Please design the inner half of a wheel drive's gear housing, 600 a year. It joins motor, gears and chassis plate, holds grease and keeps out dust and splashes.

Datum: wheel axis and motor face; x toward the motor, y up, depth outward.

- Motor at (41, 7): 50 mm pilot 1.9 high, bosses 32 mm to 2.4 and 21 mm to 4.7, M5 at (±24.75, ±24.75) from its axis.
- Wheel axis: bearing 8 × 16 × 4, from depth 1.
- Idler pin, 6 mm, at (28.9, −2.6), loaded with 1,040 N, shared with the cover.
- Gears from depth 5.4; tip diameters 38.9, 22 and 11.6.
- Cover and gasket from depth 8: dowels at (53, −19.5) and (−19, 32.5); M3 screws 20.5 from the motor axis, at 30, 110, 270 and 330 degrees.
- Reducer: M3 on a 60 circle, at 55, 90, 135, 225 and 315 degrees.
- Plate at y = 38, depth 4: M4 at x = −9, 9, 60; dowels at 0, 50.
- Tie bar on the motor face: M4 at (±5.2, −13.8), dowels at (±6.5, −20.5).

Everything in this case depends on shafts that line up, so it is milled from 6061, with the bearing seat, the idler pin's hole and the cover's dowel holes cut in one set-up from the gear side.

The 8 mm of depth is split into a 4.8 mm floor and a 3.2 mm gear room, whose outline follows the three gears with 0.7 to 1.2 mm of clearance. From the other side the pockets for the motor's pilot and its wide boss are 2.0 and 2.5 mm deep. That leaves 2.3 mm for the idler pin: 520 / (6 × 2.2) = 39 MPa, which the alloy bears.

The bearing's seat is blind, with a 1 mm floor that needs no seal. The floor is relieved by 0.2 mm so the inner ring runs free. The tie bar's screws are countersunk into the gear room, under the large gear. The reducer's long screws thread into this case, so they clamp the cover too. The plate's threads and dowel holes are in the top edge.

CAD program (CadQuery, mm):

```python
"""Gear case."""

import math
import cadquery as cq


def polar(radius, angle, centre=(0, 0)):
    return (centre[0] + radius * math.cos(math.radians(angle)), centre[1] + radius * math.sin(math.radians(angle)))


def ring_of(radius, count, start=0):
    return [polar(radius, start + 360 * k / count) for k in range(count)]


PITCH = {2.5: 0.45, 3: 0.5, 4: 0.7, 5: 0.8}
TAP_DRILL = {2.5: 2.05, 3: 2.5, 4: 3.3, 5: 4.2}
CLEARANCE = {2.5: 2.7, 3: 3.4, 4: 4.5, 5: 5.5}
COUNTERSINK = {3: 6.72, 4: 8.96, 5: 11.2}  # ISO 10642 heads
DRILL_POINT = 140
REAM_STOCK, REAM_RUN_OUT = 0.2, 0.6
LEAD_IN = 0.3
DOWEL_D = 3
DOWEL_DEPTH = 4.2
UNDERSIZE, OVERSIZE = 0.02, 0.03  # reamers for a pin's fast end and for its free end
DOWEL_FAST, DOWEL_FREE = DOWEL_D - UNDERSIZE, DOWEL_D + OVERSIZE
SUN_INNER_BEARING = (8, 16, 4)  # 618/8
PIN_D = 6
PIN_FAST = PIN_D - UNDERSIZE
MODULE = 0.7
PINION_TEETH, IDLER_TEETH, DRIVEN_TEETH = 14, 30, 53
CASE_U = 24.5
CASE_T = 8
HOUSING_NOSE, HOUSING_TAIL, HOUSING_TOP, HOUSING_BOTTOM = 72, -24.5, 38, -24.5
NOSE_R = 4
TAIL_R = 3
MOTOR_AT = (41, 7)
CASE_ROOM_DEPTH = 3.2
DRIVEN_ROOM_R, IDLER_ROOM_R, PINION_ROOM_R, ROOM_BLEND = 20.2, 11.8, 7, 2
PINION_SPAN, DRIVEN_SPAN = MODULE * (PINION_TEETH + IDLER_TEETH) / 2, MODULE * (IDLER_TEETH + DRIVEN_TEETH) / 2
MOTOR_SPAN = math.hypot(*MOTOR_AT)
IDLER_ANGLE = math.degrees(math.atan2(MOTOR_AT[1], MOTOR_AT[0]) - math.acos((DRIVEN_SPAN**2 + MOTOR_SPAN**2 - PINION_SPAN**2) / (2 * DRIVEN_SPAN * MOTOR_SPAN)))
IDLER_AT = polar(DRIVEN_SPAN, IDLER_ANGLE)
CASE_FLOOR = 1
CASE_RELIEF_D, CASE_RELIEF = 13, 0.2  # clears the bearing's inner ring
COVER_SCREWS = [polar(20.5, angle, MOTOR_AT) for angle in (30, 110, 270, 330)]
COVER_DOWELS = [(53, -19.5), (-19, 32.5)]
SPACER_SCREWS = [(-5.2, -13.8), (5.2, -13.8)]
SPACER_DOWELS = [(-6.5, -20.5), (6.5, -20.5)]
SPACER_DOWEL_DEPTH = 3.2  # in the case; the rest of the dowel is in the tie bar
SLEEVE_SCREW_R = 30
SLEEVE_SCREWS = [polar(SLEEVE_SCREW_R, angle) for angle in (55, 90, 135, 225, 315)]
PILOT_D = 50
PILOT_H = 1.9
MOTOR_SCREWS = ring_of(35 / 2 * 2, 4, 45)
FRONT_BOSS_D = 32
CROWN_H = 2.4
SEAL_BOSS_D = 21
BOSS_PLAY = 0.4
TIP_Y = 60
CASE_SCREW_U = 28.5
PLATE_THREAD = 7.6
INNER_SCREW_Y, PLATE_DOWEL_Y = (-9, 9), (0, 50)  # two dowels in each gear case set both axles in line


def revolved(profile):
    """The solid of a half section (r, z) about the z axis."""
    return cq.Workplane("XZ").polyline(profile).close().revolve(360, (0, 0), (0, 1))


def point_length(d):
    return d / 2 / math.tan(math.radians(DRILL_POINT / 2))


def hole_tool(steps, mouth=0.0):
    """What a blind hole takes away below z = 0: (diameter, depth) steps, a chamfered mouth and the drill's point."""
    profile, top = [(0, 0), (steps[0][0] / 2 + mouth, 0)], mouth
    for d, depth in steps:
        profile += [(d / 2, -top), (d / 2, -depth)]
        top = depth
    profile.append((0, -top - point_length(steps[-1][0])))
    return revolved(list(dict.fromkeys(profile))).val()


def tapped_hole(d, depth):
    return hole_tool([(d, depth), (TAP_DRILL[d], depth + 2 * PITCH[d])])


def reamed_hole(d, depth):
    return hole_tool([(d, depth), (round(d) - REAM_STOCK, depth + REAM_RUN_OUT)], LEAD_IN)


def from_below(points, z):
    return [cq.Location((x, y, z), (180, 0, 0)) for x, y in points]


def from_edge(points, y):
    """Places (x, z) on a face that looks along +y."""
    return [cq.Location((x, y, z), (-90, 0, 0)) for x, z in points]


FLANGE_SCREWS = [(MOTOR_AT[0] + x, MOTOR_AT[1] + y) for x, y in MOTOR_SCREWS]
CASE_TOP_SCREWS = [(x, CASE_SCREW_U - CASE_U) for x in (TIP_Y, *INNER_SCREW_Y)]
CASE_TOP_DOWELS = [(x, CASE_SCREW_U - CASE_U) for x in PLATE_DOWEL_Y]
PILOT_DEPTH, CROWN_DEPTH = PILOT_H + 0.1, CROWN_H + 0.1
CROWN_ROOM_D, SEAL_ROOM_D = FRONT_BOSS_D + BOSS_PLAY, SEAL_BOSS_D + BOSS_PLAY


def housing():
    return (
        cq.Workplane("XY", origin=(HOUSING_TAIL, HOUSING_BOTTOM, 0))
        .rect(HOUSING_NOSE - HOUSING_TAIL, HOUSING_TOP - HOUSING_BOTTOM, centered=False)
        .extrude(CASE_T)
        .edges("|Z and >X").fillet(NOSE_R)
        .edges("|Z and <X").fillet(TAIL_R)
    )


def gear_room(z):
    rooms = (((0, 0), DRIVEN_ROOM_R), (IDLER_AT, IDLER_ROOM_R), (MOTOR_AT, PINION_ROOM_R))
    room = cq.Workplane("XY", origin=(0, 0, z))
    for centre, radius in rooms:
        room = room.moveTo(*centre).circle(radius).extrude(CASE_ROOM_DEPTH)

    def is_cusp(edge):
        at = edge.Center()
        return sum(abs(math.dist((at.x, at.y), centre) - radius) < 0.01 for centre, radius in rooms) == 2

    return room.edges("|Z").filter(is_cusp).fillet(ROOM_BLEND)


floor = CASE_T - CASE_ROOM_DEPTH
seat = SUN_INNER_BEARING[1] / 2
case = housing().cut(gear_room(floor))

# Seat of the bearing on the wheel axis
case = case.cut(revolved([
    (0, CASE_FLOOR - CASE_RELIEF), (CASE_RELIEF_D / 2, CASE_FLOOR - CASE_RELIEF), (CASE_RELIEF_D / 2, CASE_FLOOR), (seat, CASE_FLOOR),
    (seat, floor - LEAD_IN), (seat + LEAD_IN, floor), (0, floor),
]))

# Motor face
for d, depth in ((PILOT_D, PILOT_DEPTH), (CROWN_ROOM_D, CROWN_DEPTH), (SEAL_ROOM_D, floor)):
    case = case.cut(cq.Workplane("XY", origin=(*MOTOR_AT, 0)).circle(d / 2).extrude(depth))
case = case.faces("<Z").edges("%CIRCLE").edges(cq.selectors.RadiusNthSelector(-1)).chamfer(LEAD_IN)
for d, points in ((5, FLANGE_SCREWS), (3, COVER_SCREWS + SLEEVE_SCREWS), (DOWEL_FAST, COVER_DOWELS), (PIN_FAST, [IDLER_AT])):
    case = case.copyWorkplane(cq.Workplane("XY", origin=(0, 0, CASE_T))).pushPoints(points).hole(d)

# Tie bar
case = (
    case.copyWorkplane(cq.Workplane("XY", origin=(0, 0, floor)))
    .pushPoints(SPACER_SCREWS)
    .cskHole(CLEARANCE[4], COUNTERSINK[4], 90)
)
for place in from_below(SPACER_DOWELS, 0):
    case = case.cut(reamed_hole(DOWEL_FREE, SPACER_DOWEL_DEPTH).moved(place))

# Top plate
for place in from_edge(CASE_TOP_SCREWS, HOUSING_TOP):
    case = case.cut(tapped_hole(4, PLATE_THREAD).moved(place))
for place in from_edge(CASE_TOP_DOWELS, HOUSING_TOP):
    case = case.cut(reamed_hole(DOWEL_FAST, DOWEL_DEPTH).moved(place))

result = case
```
